Between the shoulder and elbow housings of a light robot arm runs a straight hollow member. Each housing has a round socket of 37.75 mm bore and 13.5 mm depth, and the sockets' floors are 170 mm apart. Measured from each floor, two 3 mm pins enter at 7.5 mm, at 60 and 120 degrees from the joints' direction, on the same side at both ends. Next to each socket, a 3 mm rubber ring and a 9 mm long collar of 37.75 mm bore slide over the member. Cable clips for 38 mm diameter are bonded to its middle, and a 2.6 mm bundle of wires runs inside. It bears up to 19 N m of bending and 19 N m of twist, the peaks of the joints' drives. The arm is built 40 times a year.

Bending and twist are small: at the turned ends 19 N m of bending gives 19,000 / 1,780 = 11 MPa and 19 N m of twist gives 5 MPa. Stiffness and room for wires matter more, so I take drawn 6063 tube of 38 x 2 mm.

Drawn tube isn't round or exact enough for a bond gap of 0.025 mm a side. Only the ends are turned, to 37.7 mm over 25.5 mm, which covers socket, rubber ring and collar. The middle keeps its 38 mm for the clips.

The four pin holes are drilled and reamed in a jig, so that both housings end up in line. At 3.01 mm they let the pins slide in, while the sockets' own holes grip them.

The model, in CadQuery:

```python
"""Upper arm tube."""

import cadquery as cq

LEAD_IN = 0.4
LINK_PIN = (3, 6)
PIN_FREE = 0.01
HUB_STUB = 46
ELBOW_STUB = 41
STUB_D = 46
SEAM = 3
TUBE_D = 38
TUBE_BORE = 34
COLLAR_L = 9
TUBE_END, LINK_PIN_AT, LINK_PIN_ANGLES = 37.7, 6, (60, 120)  # a tube's ends are turned to size; two pins, so far from a stub's end, clock and hold it
UPPER_ARM = 230
HUB_SOCKET, ELBOW_SOCKET = 60 / 2 + 2.5, 50 / 2 + 2.5  # where the tubes stop, from the axis
UPPER_TUBE = (HUB_SOCKET, UPPER_ARM - ELBOW_SOCKET)


def tube_ends(span, stub, far_end):
    """The turned lengths of a link's tube: each takes its socket, seam ring and collar."""
    return stub - span[0] + SEAM + COLLAR_L, span[1] - far_end + SEAM + COLLAR_L


span = UPPER_TUBE
ends = tube_ends(UPPER_TUBE, HUB_STUB, UPPER_ARM - ELBOW_STUB)
pin_heights = (HUB_STUB - LINK_PIN_AT - span[0], UPPER_ARM - ELBOW_STUB + LINK_PIN_AT - span[0])

length, tip = span[1] - span[0], TUBE_END - 2 * LEAD_IN
profile = [(TUBE_BORE, 0), (tip, 0), (TUBE_END, LEAD_IN), (TUBE_END, ends[0]), (TUBE_D, ends[0]), (TUBE_D, length - ends[1]), (TUBE_END, length - ends[1]),
           (TUBE_END, length - LEAD_IN), (tip, length), (TUBE_BORE, length)]
tube = (
    cq.Workplane("XZ")
    .polyline([(d / 2, z) for d, z in profile])
    .close()
    .revolve(360, (0, 0), (0, 1))
)

for z in pin_heights:
    pin_hole = (
        cq.Workplane("YZ", origin=(STUB_D / 2 - 0.1 + 1, 0, z))
        .circle((LINK_PIN[0] + PIN_FREE) / 2)
        .extrude(-(LINK_PIN[1] + 2))
    )
    for angle in LINK_PIN_ANGLES:
        tube = tube.cut(pin_hole.rotate((0, 0, 0), (0, 0, 1), angle))

result = tube
```
